Eleven concentric copper cylinders, 71 to 31 mm outside in steps of 4 mm, form the fixed electrode of a vacuum capacitor, and this part carries them on a stem and brings them 40 A rms at 13.56 MHz. Each cylinder has a 0.3 mm floor with a 0.9 mm outer corner radius and a central hole 4 mm smaller than its outside; the stem is 17.5 mm thick and ends in a spigot of 11.95 mm diameter and 10 mm length, and from its shoulder the largest cylinder's floor lies at 5 mm, while the flange of the vessel's end cap, from 47.8 mm diameter outward, reaches 3.5 mm. A moving set meshes with 0.7 mm gaps at up to 6.5 kV, so any rise of the floors towards it costs overlap, and the space behind the part must also be pumped out; the yearly need is 1,000.

What matters here is that eleven cylinders end up concentric, with only 0.7 mm between them and the moving set. I turn the plate from oxygen-free copper in the form of stairs, so one chucking cuts every seat true to the others. Each step is 0.05 mm smaller than its cylinder's hole and centres it for brazing. Steps of 0.5 mm stand just above the 0.3 mm floors; taller ones would shorten the inner cylinders.

The rim is 69.5 mm across, which backs the whole flat of the largest floor. It is 1 mm thick and so passes the cap's flange with 0.5 mm to spare. A 35 mm boss reaches back to the stem's shoulder, and a 12 mm bore takes the spigot.

Besides that 0.5 mm slit, three 3 mm holes on a 22 mm circle, between stem and innermost seat, let gas out of the space behind. The plate is bright-dipped with its cylinders after brazing, to clean what faces the voltage.

The part in OpenSCAD (millimetres):

```openscad
// Fixed plate. z = 0 is the seat of the largest cylinder, 5 mm above the stem's shoulder; the steps rise towards the moving set.

$fn = 192;

FIT = 0.05;  // comes off the shaft in braze joints and sliding fits
CHAMFER = 0.5;
SPIGOT_D = 12;
CYLINDER_D = 73;  // the outermost moving one
CYLINDERS = 11;
CYLINDER_WALL = 0.3;
GAP = 0.7;
RISER = 0.5;
FIXED_PLATE_D = 69.5;
FIXED_PLATE_RIM = 1;
BOSS_D = 35;
BOSS_L = 5;
// the room in the cap is pumped and rinsed through these
PUMP_HOLES = 3;
PUMP_HOLE_D = 3;
PUMP_PCD = 22;
CYLINDER_STEP = 4 * (CYLINDER_WALL + GAP);  // from one diameter of a set to the next
MOVING_DS = [for (n = [0 : CYLINDERS - 1]) CYLINDER_D - n * CYLINDER_STEP];
FIXED_DS = [for (d = MOVING_DS) d - CYLINDER_STEP / 2];
eps = 0.01;

// The corners (radius, z) of a plate's steps, from the rim inward: each seats one cylinder and centres it by its hole.
function stairs(diameters) = [
    for (n = [0 : len(diameters) - 1], rise = [0, 1])
        [(diameters[n] - CYLINDER_STEP - FIT) / 2, (n + rise) * RISER]
];

// The rounded lower corner of the boss.
function boss_corner() = [
    for (a = [-90 : 10 : 0])
        [BOSS_D / 2 - CHAMFER + CHAMFER * cos(a), -BOSS_L + CHAMFER + CHAMFER * sin(a)]
];

module body() {
    rotate_extrude()
        polygon(concat(
            [[0, -BOSS_L]],
            boss_corner(),
            [
                [BOSS_D / 2, -FIXED_PLATE_RIM],
                [FIXED_PLATE_D / 2, -FIXED_PLATE_RIM],
                [FIXED_PLATE_D / 2, 0]
            ],
            stairs(FIXED_DS),
            [[0, CYLINDERS * RISER]]
        ));
}

module hole(d) {
    translate([0, 0, -BOSS_L - 1])
        cylinder(d = d, h = BOSS_L + CYLINDERS * RISER + 2);
}

difference() {
    body();
    hole(SPIGOT_D);
    translate([0, 0, -BOSS_L - eps])
        cylinder(r1 = SPIGOT_D / 2 + CHAMFER + eps, r2 = SPIGOT_D / 2 - eps, h = CHAMFER + 2 * eps);
    for (n = [0 : PUMP_HOLES - 1])
        rotate([0, 0, n * 360 / PUMP_HOLES])
            translate([PUMP_PCD / 2, 0, 0])
                hole(PUMP_HOLE_D);
}
```
